An open carrier for 25 silicon wafers, used upright on its feet or laid on its H-bar end with the wafers level. 10,000 a year.

- Wafers: 150 x 0.675 mm, 57.5 mm flat facing any way, held by the rim.
- From the H-bar end face: first pocket 14.53 mm, pitch 4.7625 mm.
- Pocket roots: 1.5 to 1.9 mm wide; 151 to 153.5 mm apart from the wafer's centre up.
- Stage guides: take a crossbar up to 4.2 mm thick, 95.5 mm above the soles; the end face carries the weight.
- Lifting comb from below: 80 mm clear between the feet.
- An inverted copy must locate on its mouth unaided.
- Loads: wafers 7 N; 100 N on a top edge or across the sides; 50 N on projections.
- Deionised water, isopropanol, 120 °C; must drain and dissipate charge.
- Room: 200 x 160 (along stack) x 200 mm high.

Every pocket is measured from one end face, and joints would add error and trap water, so this is a single injection moulding. PEEK ESD stays stiff at 120 °C and leaks charge.

The core leaves through the open top, so the pockets widen upward by 0.5 degrees a flank. A 6 mm land without draft, beside the wafer's centre, lets it lie nearly level. Pockets 11.8 mm deep still hold about 5 mm of a seated wafer whose flat faces the teeth, and 4 mm when it lies against the far side.

Floors at 51 degrees carry the rim at x 58.3, outside the comb's path; the runners stand 93.6 mm apart. Slits drain the roots, and bands across them stop the wafers sliding out.

Two struts form the end face. The crossbar stops 1.2 mm short of it, so it only locates. Two pins with 4.2 mm collars on one rail and two 4.5 mm holes on the other fit an inverted copy. The rails overhang by 9.3 mm for fingers; 100 N at the edge, over 20 mm, gives 38 MPa.

CAD program (build123d, mm):

```python
"""Cassette, upright: z runs up from the soles, y along the stack from its middle; the H-bar end face is at y -71.68."""

from itertools import pairwise
from math import cos, radians, sin, tan
from build123d import *

WIDTH, HEIGHT = 177.8, 176
LEAN = tan(radians(0.5))  # draft of the faces that the core forms
DRAFT = 0.2  # draft over a short face, and the smallest step, in mm
EDGE_R, COVE_R = 0.8, 1.2  # outside edges; inside corners that carry load
FAR = 200  # reach of the cuts that go right through
WAFER_D, POCKETS, PITCH, FIRST_POCKET = 150, 25, 4.7625, 14.53
WAFER_Z, SEAT_ANGLE = 93.5, radians(51)  # a seated wafer's centre; the sloping pocket floors are tangent to its rim
LAND = 6  # beside that centre the flanks have a short seat without draft, on which a wafer lies level
TOE_ROOT, KNEE_ROOT, LAND_ROOT, MOUTH_ROOT = (44, 1.7, 1), (72.5, 1.55, 1), (76, 1.55, 0.05), (76.75, 1.9, 0.45)
FLANK_GAP = 1.7  # between the two flanks at the land's root
NOSE_X, NOSE_T = 65.2, 2  # a tooth's nose at the land: it reaches past the flat of a wafer that lies against the far side
TOE_DEPTH, TOE_T = 8, 0.8  # the nose at the runner
TOOTH_TOP_Z, TOOTH_TOP_R, END_RIB_Z = 172, 6, 54
CREST_ANGLE, CREST_R, CREST_DEPTH = radians(25), 0.3, 5  # the ridge on a tooth's top
SIDE_X, KNEE_R = 79.6, 2.5
BANDS, TOP_BAND_Z, KNEE_BAND_Z = [(91.5, 95.5), (128, 133)], 163, 66.5
BAND_FLARE = 1  # a band is so much higher on the inside, at each edge
FLOOR_X, FLOOR_T = 66.5, 3.4  # the pocket floors end here, under a fourth row of slits; their thickness along x
TRACK_X, RUNNER_X, FOOT_Z = 46.8, 50.4, 13  # inner face, outer face, top of the tapered foot
RUNNER_Z = 33.5  # where the outside begins to slope
SOLE_X, SOLE_R, HEEL_R = (47.6, 50.1), 1, 2.5
GROOVE_Y, GROOVE_DEPTH = -61.4, 1.4  # drain behind the web
RAIL_Z, RAIL_T, RAIL_R, RAIL_BEVEL = 175.5, 2.8, 2, 1.2
RAIL_END_X, RAIL_END_Y, RAIL_CLIP_Y = 82.4, 70.5, 55.5
PAD_STEP_Y, PAD_INSET = 63, 0.6
PIN_X, PIN_Y, HOLE_D, HOLE_MOUTH_D = 78.5, 66.7, 4.5, 5.3
COLLAR_D, COLLAR_H, PIN_D, PIN_H, PIN_ROOT_R = 4.2, 2.5, 2.8, 5.5, 0.6
LUG_X, LUG_Y, LUG_Z, LUG_T, LUG_H = 88, -58.2, 166.9, 2.8, 7.4
POST_X, POST_Y, POST_TIP = 69.8, 61.5, (78.9, 61.2, 1.5)  # inside corner; round outer edge of the end flank
WALL_X, POST_Z, REAR_POST_Z = 66, 53, 58  # inner face; lower ends, the rear ones over the drain openings
CORNER_X = 64.3  # the inner face slants in to meet the nose of the end flank
STRUT_X = (67.4, 69.6)  # the edge that stands on a tool's stage
NOTCH_Y, NOTCH_Z = 64.3, (163, 170)
FLANGE_T = 2.3
FRONT_FLANGE = (70.9, 96)  # outer edge, lower end
REAR_FLANGE = (78.3, 101.5)  # a robot's pickup flange
WEB_Y, WEB_T = -65.8, 2.6  # front of the web at the floor
WEB_Z, WEB_TIP_Z, WEB_COVE_Z, OPENING_R = (82.5, 107.5), 160, (54, 153), 2.5
BAR_Y, BAR_Z, BAR_H, BAR_ROOT_R = -70.5, 95.5, 4.2, 1.2  # crossbar; it clears the stage by 1.2, for guides to take it
REAR_Z, REAR_GUSSET = (32, 156), 5.5
DRAIN_X = 57  # the floor ends here at each rear drain opening
DRAIN_Z = 52.5  # the rear wall's edge turns outward here, over that opening
REAR_T, REAR_THINNING = 3.7, 0.4  # at the foot, and less along the middle against bowing
STACK = POCKETS * PITCH / 2  # middle of the two end ribs
END = FIRST_POCKET + (POCKETS - 1) * PITCH / 2  # both end faces, square to the stack and to the pads
BURIED_X = sum(STRUT_X) / 2  # plates and flanges end inside the posts
RAIL_UNDERSIDE = Plane((BURIED_X, 0, RAIL_Z - RAIL_T), z_dir=(-LEAN, 0, 1))


def floor_z(x):
    return WAFER_Z - WAFER_D / 2 / cos(SEAT_ANGLE) + x * tan(SEAT_ANGLE)


KNEE_Z, LAND_Z = floor_z(KNEE_ROOT[0]), (WAFER_Z - LAND / 2, WAFER_Z + LAND / 2)
ROOTS = [(floor_z(TOE_ROOT[0]), *TOE_ROOT), (KNEE_Z, *KNEE_ROOT), *((z, *LAND_ROOT) for z in LAND_Z), (HEIGHT, *MOUTH_ROOT)]
FLARE = (PITCH - FLANK_GAP - NOSE_T) / (LAND_ROOT[0] - NOSE_X)  # a tooth thickens by this for each mm from its nose


def root_x(z):
    (z0, x0, *_), (z1, x1, *_) = next(pair for pair in pairwise(ROOTS) if z <= pair[1][0])
    return x0 + (x1 - x0) * (z - z0) / (z1 - z0)


def slope_x(z):
    """The outside of a side wall, below its knee."""
    return RUNNER_X + (SIDE_X - RUNNER_X) * (z - RUNNER_Z) / (KNEE_Z - RUNNER_Z)


def flank_draft(z):
    """What the draft has taken off each flank, counted from the land."""
    return LEAN * (z - min(max(z, LAND_Z[0]), LAND_Z[1]))


def corner_x(z):
    return CORNER_X + (z - POST_Z) * LEAN


def wall_x(z):
    return WALL_X + (z - POST_Z) * LEAN


def track_x(z):
    return TRACK_X + (z - FOOT_Z) * LEAN


def web_y(z):
    return WEB_Y - z * LEAN


def rear_y(z):
    return END - REAR_T + z * LEAN


def profile(plane, *points):
    """A face on the plane through points (u, v), or (u, v, radius) where the corner is round."""
    with BuildSketch() as outline:
        with BuildLine():
            Polyline([p[:2] for p in points], close=True)
        make_face()
        for u, v, radius in (p for p in points if len(p) == 3):
            fillet(outline.vertices().sort_by_distance((u, v, 0))[0], radius)
    return plane * outline.face()


def both_sides(*points):
    """One half of an outline, followed by its mirror image."""
    return [*points, *((-p[0], *p[1:]) for p in reversed(points))]


def tooth_section(z, x, gap, bevel):
    """A wedge with a round nose and a round back, thickest at the pocket's root."""
    thick, back = PITCH - gap, min(slope_x(z) - 3 * DRAFT, SIDE_X - DRAFT)
    if z < KNEE_Z:
        wedge = [(x - TOE_DEPTH, TOE_T), (x - bevel, thick - DRAFT)]
    else:
        wedge = [(u, NOSE_T + FLARE * (u - NOSE_X) - 2 * flank_draft(z)) for u in (NOSE_X + FLARE * flank_draft(z), x - bevel)]
    flank = [*wedge, (x, thick), (back - thick / 4, 0.6 * thick)]
    with BuildSketch() as section:
        with BuildLine():
            rear, front = (Polyline([(u, side * t / 2) for u, t in flank]) for side in (1, -1))
            TangentArc(rear @ 0, front @ 0, tangent=-(rear % 0))
            TangentArc(rear @ 1, front @ 1, tangent=rear % 1)
        make_face()
    return Pos(Z=z) * section.face()


def tooth():
    """A divider from the runner to the rail. Its top slopes inward and is ridged, to steer a wafer's rim into the pocket on either side."""
    start_x, half = NOSE_X - NOSE_T / 2 + flank_draft(TOP_BAND_Z) - DRAFT, CREST_DEPTH * tan(CREST_ANGLE)
    apex = CREST_R - CREST_R / sin(CREST_ANGLE)
    with BuildLine(Plane.XZ) as crest:
        FilletPolyline((start_x, TOP_BAND_Z), (start_x, TOOTH_TOP_Z), (SIDE_X, RAIL_Z - 2 * DRAFT), radius=TOOTH_TOP_R)
    groove = profile(Plane((start_x, 0, TOP_BAND_Z), (0, 1, 0), (0, 0, -1)), (0, apex, CREST_R),
                     *both_sides((half, apex + CREST_DEPTH), (half, -TOOTH_TOP_R)))
    with BuildPart() as divider:
        loft([tooth_section(*root) for root in ROOTS], ruled=True)
        sweep(groove, crest.wire(), mode=Mode.SUBTRACT)
    return divider.part


def end_rib():
    """The outer divider of the first and the last pocket, cut back flush with its post above the slope."""
    with BuildPart() as divider:
        add(tooth())
        extrude(profile(Plane.XZ, (0, END_RIB_Z), *((corner_x(z) - DRAFT / 2, z) for z in (END_RIB_Z, FAR)), (0, FAR)), PITCH, both=True, mode=Mode.SUBTRACT)
    return divider.part


def runner_outline():
    """From the inner face round the sole to the foot of the slope."""
    return [(TRACK_X, FOOT_Z), *((x, 0, SOLE_R) for x in SOLE_X), (RUNNER_X, FOOT_Z), (RUNNER_X, RUNNER_Z)]


def runner():
    lip_z = FOOT_Z + (floor_z(TRACK_X) - FOOT_Z) / (1 - LEAN * tan(SEAT_ANGLE))
    top_z, front_y = floor_z(RUNNER_X), WEB_Y + WEB_T / 2
    with BuildPart() as foot:
        extrude(profile(Plane.XZ.offset(-front_y), *runner_outline(), (RUNNER_X, top_z), (track_x(lip_z), lip_z)),
                END - HEEL_R - front_y, dir=(0, 1, 0))
        with BuildSketch(Plane.XY.offset(FOOT_Z)), Locations((TRACK_X + GROOVE_DEPTH, GROOVE_Y)):
            Rectangle(PITCH, PITCH, align=Align.MAX)
        extrude(amount=top_z - FOOT_Z, taper=-0.5, mode=Mode.SUBTRACT)
    return foot.part


def floor():
    """The sloping wall on which the wafers seat, from end plate to end plate, with the drain opening cut out of its rear corner."""
    top_z, drain_z, front_y = floor_z(FLOOR_X), floor_z(DRAIN_X), WEB_Y + WEB_T / 2
    with BuildPart() as seat:
        extrude(profile(Plane.XZ.offset(-front_y), (RUNNER_X, RUNNER_Z), (FLOOR_X + FLOOR_T - DRAFT, top_z - DRAFT, EDGE_R / 2),
                        (FLOOR_X, top_z), (RUNNER_X, floor_z(RUNNER_X))), END - HEEL_R - front_y, dir=(0, 1, 0))
        extrude(profile(Plane.XZ.offset(-STACK), (DRAIN_X, drain_z), (SIDE_X, drain_z - 1), (SIDE_X, FAR), (DRAIN_X, FAR)),
                FAR, dir=(0, 1, 0), mode=Mode.SUBTRACT)
    return seat.part


def bands():
    """Strips that tie the teeth together and close the pockets' roots: at the knee, two that stop a wafer sideways, and one under the rail."""
    under_z, lead_z = KNEE_Z - EDGE_R, RAIL_Z - RAIL_BEVEL
    outlines = [[(root_x(under_z - DRAFT), under_z - DRAFT), (slope_x(under_z), under_z), (SIDE_X, KNEE_Z, KNEE_R), (SIDE_X, KNEE_BAND_Z),
                 *((root_x(z), z) for z in (KNEE_BAND_Z + DRAFT, KNEE_Z))],
                *([(SIDE_X, low), (SIDE_X, high), *((root_x(z), z) for z in (high + BAND_FLARE, low - BAND_FLARE))] for low, high in BANDS),
                [(SIDE_X, TOP_BAND_Z), (SIDE_X, RAIL_Z), *((root_x(z), z) for z in (lead_z, TOP_BAND_Z - BAND_FLARE))]]
    with BuildPart() as strips:
        for outline in outlines:
            extrude(profile(Plane.XZ, *outline), STACK, both=True)
    return strips.part


def rail():
    """The flange on top of a side wall, with a raised pad at each end on which the other cassette seats."""
    half = [(STACK, SIDE_X), (STACK, BURIED_X), (RAIL_END_Y, BURIED_X), (RAIL_END_Y, RAIL_END_X, RAIL_R), (RAIL_CLIP_Y, WIDTH / 2, RAIL_R)]
    pad_x, pad_y = RAIL_END_X - PAD_INSET, RAIL_END_Y - PAD_INSET
    pad = [(BURIED_X, STACK), (SIDE_X, STACK), (SIDE_X, PAD_STEP_Y), (pad_x, PAD_STEP_Y), (pad_x, pad_y, RAIL_R - PAD_INSET), (BURIED_X, pad_y)]
    with BuildPart() as flange:
        extrude(profile(Plane.YX.offset(-RAIL_Z), *both_sides(*half)), RAIL_T, dir=(0, 0, -1))
        split(bisect_by=RAIL_UNDERSIDE)
        rim = [e for e in flange.edges() if e.center().X > SIDE_X + DRAFT or abs(e.center().Y) > PIN_Y]
        fillet([e for e in rim if abs(e.tangent_at().Z) < 0.5], EDGE_R / 2)
        extrude(profile(Plane.XY.offset(RAIL_Z), *pad), HEIGHT - RAIL_Z, dir=(0, 0, 1))
        mirror(about=Plane.XZ)
    return flange.part


def cove(plate_y, way, low, high, slant=0):
    """The fillet between a post and the face of an end plate that looks along way."""
    leg, sunk = COVE_R + DRAFT, 0.02
    outline = [(-leg, 0), (0, 0, COVE_R), (slant, leg), (leg, leg), (leg, -1), (-leg, -1)]
    with BuildPart() as corner:
        loft([profile(Plane.XY.offset(z), *((wall_x(z) + sunk + u, plate_y(z) + way * (v - sunk), *r) for u, v, *r in outline))
              for z in (low, high)], ruled=True)
    return corner.part


def post(foot_z, plate_y, lip_y, flange_x, flange_z):
    """A corner: the end flank, turning into a short notched wall that ends in an outward flange."""
    low, high = NOTCH_Z
    wall = [profile(Plane.XY.offset(z), (corner_x(z), STACK + 1.5), (corner_x(z), STACK), (POST_TIP[0], STACK), POST_TIP, (POST_X, POST_Y, EDGE_R),
                    (STRUT_X[1], END), (STRUT_X[0], END), (wall_x(z), plate_y), (wall_x(z), NOTCH_Y - 1)) for z in (foot_z, HEIGHT)]
    flange = profile(Plane.XY.offset(flange_z), (BURIED_X, END), (flange_x, END, EDGE_R), (flange_x, END - FLANGE_T + DRAFT, EDGE_R),
                     (BURIED_X, END - FLANGE_T))
    slope = profile(Plane.XZ, (BURIED_X, foot_z), (slope_x(foot_z + DRAFT), foot_z + DRAFT), (SIDE_X, KNEE_Z, KNEE_R), (SIDE_X, low),
                    (FAR, low), (FAR, 0), (BURIED_X, 0))
    notch = profile(Plane.YZ, (END + 1, low - DRAFT), (NOTCH_Y, low, EDGE_R), (NOTCH_Y, high, EDGE_R), (lip_y, high + DRAFT, EDGE_R),
                    (lip_y, FAR), (END + 1, FAR))
    with BuildPart() as corner:
        loft(wall, ruled=True)
        extrude(flange, low - flange_z, dir=(0, 0, 1))
        for cut in (slope, notch):
            extrude(cut, FAR, both=True, mode=Mode.SUBTRACT)
    return corner.part


def plate_outline(sill_z, *edge):
    """An end plate: its lower opening, the end of the runner, then up the slope and the post to its own top edge."""
    return profile(Plane.XZ, *both_sides((track_x(sill_z), sill_z, OPENING_R), *runner_outline(), *edge))


def h_end():
    """The web, flared above for the robot's blade, and the crossbar that indexes the cassette on a stage."""
    low, high = WEB_Z
    root_y, nose = web_y(BAR_Z) + DRAFT / 2, BAR_H / 2 - DRAFT
    bar = both_sides((BAR_H, root_y + 1), (BAR_H, root_y), (BAR_H / 2, root_y, BAR_ROOT_R), (nose, BAR_Y, nose - DRAFT))
    with BuildPart() as web:
        extrude(plate_outline(low, (BURIED_X, POST_Z + 2 * DRAFT), (BURIED_X, WEB_TIP_Z), (WALL_X, WEB_TIP_Z), (TRACK_X, high, OPENING_R)), FAR, both=True)
        extrude(profile(Plane.YZ, (web_y(-1), -1), (web_y(-1) + WEB_T, -1), (web_y(FAR) + WEB_T, FAR), (web_y(FAR), FAR)),
                FAR, both=True, mode=Mode.INTERSECT)
        front, back = web.faces().sort_by(SortBy.AREA)[-2:].sort_by(Axis.Y)
        fillet(front.edges() + [e for e in back.edges() if e.bounding_box().min.Z > BAR_Z], EDGE_R)
        extrude(profile(Plane.ZY.shift_origin((0, 0, BAR_Z)), *bar), BURIED_X, both=True)
    return web.part


def rear_plan(z):
    return profile(Plane.XY.offset(z), (0, rear_y(z) + REAR_THINNING), *both_sides((TRACK_X - 1, rear_y(z)), (BURIED_X, rear_y(z)), (BURIED_X, END)))


def rear_wall():
    low, high = REAR_Z
    drain_z, top_z = floor_z(DRAIN_X), high + REAR_GUSSET
    drain = [(slope_x(drain_z), drain_z), (slope_x(drain_z), DRAIN_Z, OPENING_R), (BURIED_X, REAR_POST_Z - DRAFT)]
    with BuildPart() as wall:
        extrude(plate_outline(low, *drain, (BURIED_X, top_z), (wall_x(high), top_z), (wall_x(high) - REAR_GUSSET, high, OPENING_R)), FAR, both=True)
        loft([rear_plan(-1), rear_plan(HEIGHT)], ruled=True, mode=Mode.INTERSECT)
        fillet(wall.faces().sort_by(Axis.Y)[-1].edges(), EDGE_R / 2)
        heel = profile(Plane.YZ, (END + DRAFT, low), (END - DRAFT, -DRAFT, HEEL_R), (0, -1), (FAR, -1))
        extrude(heel, FAR, both=True, mode=Mode.SUBTRACT)
    return wall.part


def lug():
    """A tab that swells into the top band on both sides."""
    foot = LUG_T / 2 + COVE_R + DRAFT / 2
    plan = both_sides((foot, PIN_X), (foot, SIDE_X), (LUG_T / 2, SIDE_X, COVE_R), (LUG_T / 2 - DRAFT, FAR / 2))
    with BuildPart() as tab:
        extrude(profile(Plane.YX.shift_origin((0, LUG_Y, 0)), *plan), FAR, both=True)
        extrude(profile(Plane.ZX.shift_origin((0, 0, LUG_Z)), *both_sides((LUG_H / 2, PIN_X), (LUG_H / 2 - DRAFT, LUG_X, COVE_R))),
                FAR, both=True, mode=Mode.INTERSECT)
        fillet([e for e in tab.edges() if e.center().X > SIDE_X + DRAFT and abs(e.tangent_at().Y) < 0.9 and
                (abs(e.tangent_at().Z) < 0.9 or e.center().X > LUG_X - 1)], EDGE_R / 2)
    return tab.part


def side_wall():
    with BuildPart() as side:
        with GridLocations(0, PITCH, 1, POCKETS - 1):
            add(tooth())
        with Locations((0, -STACK), (0, STACK)):
            add(end_rib())
        split(bisect_by=Plane((TRACK_X, 0, FOOT_Z), z_dir=(1, 0, -LEAN)))
        add([bands(), runner(), floor(), rail(), lug(),
             post(REAR_POST_Z, END - 1, RAIL_END_Y, *REAR_FLANGE), cove(rear_y, -1, REAR_POST_Z, REAR_Z[1]),
             post(POST_Z, -WEB_Y, END, *FRONT_FLANGE).mirror(Plane.XZ), cove(web_y, -1, *WEB_COVE_Z, slant=0.5),
             cove(lambda z: web_y(z) + WEB_T, 1, *WEB_COVE_Z, slant=-0.2)])
    return side.part


foot = COLLAR_D / 2 + PIN_ROOT_R + DRAFT / 2
pin = profile(Plane.XZ, (0, -DRAFT), (foot, -DRAFT), (foot, 0), (COLLAR_D / 2, 0, PIN_ROOT_R), (COLLAR_D / 2 - 0.05, COLLAR_H, PIN_ROOT_R),
              (PIN_D / 2, COLLAR_H + 0.8, COVE_R), (PIN_D / 2 - 0.1, PIN_H, 1.2), (0, PIN_H))
with BuildPart() as cassette:
    add(side_wall())
    mirror(about=Plane.YZ)
    add([h_end(), rear_wall()])
    with Locations((PIN_X, -PIN_Y, HEIGHT), (PIN_X, PIN_Y, HEIGHT)):
        CounterSinkHole(HOLE_D / 2, HOLE_MOUTH_D / 2, 2 * RAIL_T, 90)
    for y in (-PIN_Y, PIN_Y):
        revolve(Pos(-PIN_X, y, HEIGHT) * pin, Axis((-PIN_X, y, 0), (0, 0, 1)))

result = cassette.part
```
